Background: a hollow rod slides in a threaded body. This piece closes the rod's upper end, connects its vacuum hose and keeps it from dropping out. The datum is the upper face of the gasket beneath it.

- Rod: an M4.5 x 0.5 stud stands 5.6 mm above the datum. The joint is tightened to 0.6 N m and thread-locked.
- Gasket: 7 x 4.5 x 0.5 mm. It is clamped on the rod's shoulder, 5.26 mm across, and its rim lands on the body outside a 5.7 mm hole.
- Load on that rim: up to 39.6 N, with sliding as the rod turns.
- Hose fitting: male M5 x 0.8, 5 mm long, entering from above.
- Air passage: 2 mm clear.
- M10 x 1 nuts must pass over the piece, so it has to stay within 8.9 mm diameter.
- Height: 20 mm at most.
- Indoors, with traces of oil.
- Quantity: 20,000 a year.

Two threads meet end to end here, and they set the length. The lower one is tapped 6.4 mm deep for the 5.6 mm stud, the upper one 5.5 mm for the 5 mm fitting. With 0.6 mm between them the head is 12.5 mm long, and the fitting's tip stays 1.9 mm clear of the stud. The 4 mm tapping hole runs through, so air passes freely.

The lower end is a 6.5 mm round sleeve. With its edge broken it presses on the gasket out to 6.3 mm, beyond the body's 5.7 mm hole, so the load goes straight down into the body.

Above it are six flats, 7 mm across, for a spanner. The corners are turned to 8 mm, so the nuts pass. Both threads keep about 1 mm of wall.

It is turned and tapped from both ends in free-cutting brass, then the flats are milled. Nickel plating resists tarnish.

The part in CadQuery (millimetres):

```python
"""Port head."""

from math import cos, radians, tan
import cadquery as cq

LEAD_IN = 0.3
EDGE_BREAK = 0.2
STOP_BREAK = 0.1  # on the narrow faces that bear as stops and shoulders
DRILL_POINT = 118
HEX_CHAMFER = 30  # degrees from the end face
M5 = 5
M5_DRILL = 4.2
FINE = 4.5
FINE_DRILL = 4
PORT_L = 12.5
PORT_AF, PORT_CORNERS = 7, 8
PORT_FACE = PORT_AF - EDGE_BREAK
SLEEVE_D, SLEEVE_L = 6.5, 5.5
PORT_TAP_L, PORT_DRILL_L = 5.5, 6.8
SLEEVE_TAP_L = 6.4


def hex_chamfer(corners, face):
    """Length of the chamfer from a hexagon's end face to its corners."""
    return (corners - face) / 2 * tan(radians(HEX_CHAMFER))


def revolved(*corners):
    """Solid turned about Z from a half section through corners (radius, z)."""
    return cq.Workplane("XZ").polyline(corners).close().revolve(360, (0, 0, 0), (0, 1, 0))


def drill(d, mouth, end):
    """Drilled hole from its mouth down to its end, with the drill's point beyond its end."""
    point = d / 2 / tan(radians(DRILL_POINT / 2))
    return revolved((0, mouth), (d / 2, mouth), (d / 2, end), (0, end - point))


# The sleeve rests on the body with its gasket, and stops the rod's way out
blank = revolved(
    (0, 0), (SLEEVE_D / 2 - STOP_BREAK, 0), (SLEEVE_D / 2, STOP_BREAK), (SLEEVE_D / 2, SLEEVE_L),
    (PORT_CORNERS / 2, SLEEVE_L + (PORT_CORNERS - SLEEVE_D) / 2),
    (PORT_CORNERS / 2, PORT_L - hex_chamfer(PORT_CORNERS, PORT_FACE)), (PORT_FACE / 2, PORT_L), (0, PORT_L))
head = blank.intersect(
    cq.Workplane("XY").polygon(6, PORT_AF / cos(radians(30))).extrude(PORT_L))

# M4.5 x 0.5 for the rod, drilled through
head = (
    head.faces("<Z").workplane()
    .hole(FINE_DRILL)
    .faces("<Z").workplane()
    .cskHole(FINE, FINE_DRILL + 2 * LEAD_IN, 90, depth=SLEEVE_TAP_L)
)

# M5 x 0.8 vacuum port
head = (
    head.cut(drill(M5_DRILL, PORT_L, PORT_L - PORT_DRILL_L))
    .faces(">Z").workplane()
    .cskHole(M5, M5 + 2 * EDGE_BREAK, 90, depth=PORT_TAP_L)
)

result = head
```
